Under the deck of a sampler hangs the bearing housing of its carousel. The part wanted keeps the lower bearing in and carries the motor that turns the carousel by a belt.

Datum: the carousel's axis, and z = 0 at the housing's lower face.

- Housing: 50 across, with four M3 threads on a 20.5 mm radius, at 45 degrees to x and y. The bearing's outer ring, 32 across, ends flush. A circlip turning with the shaft needs 21.5 mm of free diameter.
- Motor: 42.3 square and 69 long, shaft down, axis at y 100.7. Pilot 22 by 2, four M3 threads on a 31 square. The deck is at z 55.
- Belt: fixed length, running at z −33, pull up to 142 N. The centres must adjust by 2 mm either way.
- Optical switch: hangs base up, with an M3 screw at x 26, y −7. Its slot's floor is 3 mm from its base, and the rim that it reads turns with its edge at z −6.5.

Yearly need: 300.

A flat plate on the housing would put the motor's top 69 mm up, through the deck at 55. So the plate steps down 18 mm between bearing and motor, and the motor ends 4 mm below the deck.

It is laser cut from 3 mm steel, 60 mm wide, bent twice and zinc plated. The belt pulls 31.5 mm below the upper flange: 142 × 31.5 / 90 = 50 MPa there, well under the yield of DC01.

A 28 mm hole clears the circlip and leaves a 2 mm lip under the bearing's outer ring. Four 3.4 mm holes take the housing's screws.

The motor's pilot and screws sit in slots with 4 mm of travel, so sliding the motor tensions the belt and no idler is needed. The plate's 3 mm also set the switch's seat, which leaves 0.5 mm between the slot's floor and the turning rim. The switch's M3 hole is tapped in the plate.

The model, in FreeCAD:

```python
"""Motor plate. x = y = 0 on the carousel's axis; the housing's lower face, the brief's z = 0, lies at z = 281 here."""

import math
import FreeCAD as App
import Part
from FreeCAD import Vector

HOUSING_BOTTOM = 281
RETAINER_SCREW_R = 20.5
BEARING_D = 32
MOTOR_PLATE_T = 3
MOTOR_STEP = 34
CAROUSEL_MOTOR_Z = 263
CAROUSEL_CENTRES = 100.7
CAROUSEL_CUP_R = 26
CLEAR = {2.5: 2.9, 3: 3.4, 4: 4.5, 5: 5.5}
NEMA = {17: (42.3, 31, 3, 4.5), 11: (28, 23, 2.5, 2.5)}  # side, pitch of the holes, their thread and its depth
NEMA_PILOT = 22
SENSOR_SCREW = 7


def polar(r, angle):
    return r * math.cos(math.radians(angle)), r * math.sin(math.radians(angle))


def ring(r, count, start=0):
    return [polar(r, start + 360 * k / count) for k in range(count)]


def folded(t, width, *path):
    """A sheet with two opposite bends, first down, then level again. The metal lies above the path; the inner radius is t."""
    (y0, z0), (y1, z1), (y2, z2), (y3, z3) = path
    corners = [*path, (y3, z3 + t), (y2 + t, z2 + t), (y1 + t, z1 + t), (y0, z0 + t)]
    points = [Vector(-width / 2, y, z) for y, z in corners]
    sheet = Part.Face(Part.makePolygon(points + points[:1])).extrude(Vector(width, 0, 0))
    inner = [(y1, z1), (y2 + t, z2 + t)]
    outer = [(y2, z2), (y1 + t, z1 + t)]
    for radius, bends in ((t, inner), (2 * t, outer)):
        middles = [Vector(0, y, z) for y, z in bends]
        edges = [e for e in sheet.Edges if any((e.CenterOfMass - m).Length < 1e-3 for m in middles)]
        sheet = sheet.makeFillet(radius, edges)
    return sheet


def hole(x, y, z, d, depth):
    return Part.makeCylinder(d / 2, depth, Vector(x, y, z))


def slot(x, y, z, length, d, depth):
    """A slot along y, with length between the centres of its ends."""
    r, y0, y1 = d / 2, y - length / 2, y + length / 2
    edges = [
        Part.LineSegment(Vector(x + r, y0, z), Vector(x + r, y1, z)).toShape(),
        Part.Arc(Vector(x + r, y1, z), Vector(x, y1 + r, z), Vector(x - r, y1, z)).toShape(),
        Part.LineSegment(Vector(x - r, y1, z), Vector(x - r, y0, z)).toShape(),
        Part.Arc(Vector(x - r, y0, z), Vector(x, y0 - r, z), Vector(x + r, y0, z)).toShape(),
    ]
    return Part.Face(Part.Wire(edges)).extrude(Vector(0, 0, depth))


low, high = CAROUSEL_MOTOR_Z - MOTOR_PLATE_T, HOUSING_BOTTOM - MOTOR_PLATE_T
plate = folded(MOTOR_PLATE_T, 60, (-28, high), (MOTOR_STEP, high), (MOTOR_STEP, low), (CAROUSEL_CENTRES + 26, low))

cuts = [hole(0, 0, high, BEARING_D - 4, MOTOR_PLATE_T)]
cuts += [hole(x, y, high, CLEAR[3], MOTOR_PLATE_T) for x, y in ring(RETAINER_SCREW_R, 4, 45)]
cuts.append(hole(CAROUSEL_CUP_R, -SENSOR_SCREW, high, 3, MOTOR_PLATE_T))

cuts.append(slot(0, CAROUSEL_CENTRES, low, 4, NEMA_PILOT + 0.4, MOTOR_PLATE_T))  # NEMA 17
half = NEMA[17][1] / 2
for x in (-half, half):
    for y in (-half, half):
        cuts.append(slot(x, CAROUSEL_CENTRES + y, low, 4, CLEAR[3], MOTOR_PLATE_T))

result = plate.cut(cuts).removeSplitter()
Part.show(result)
```
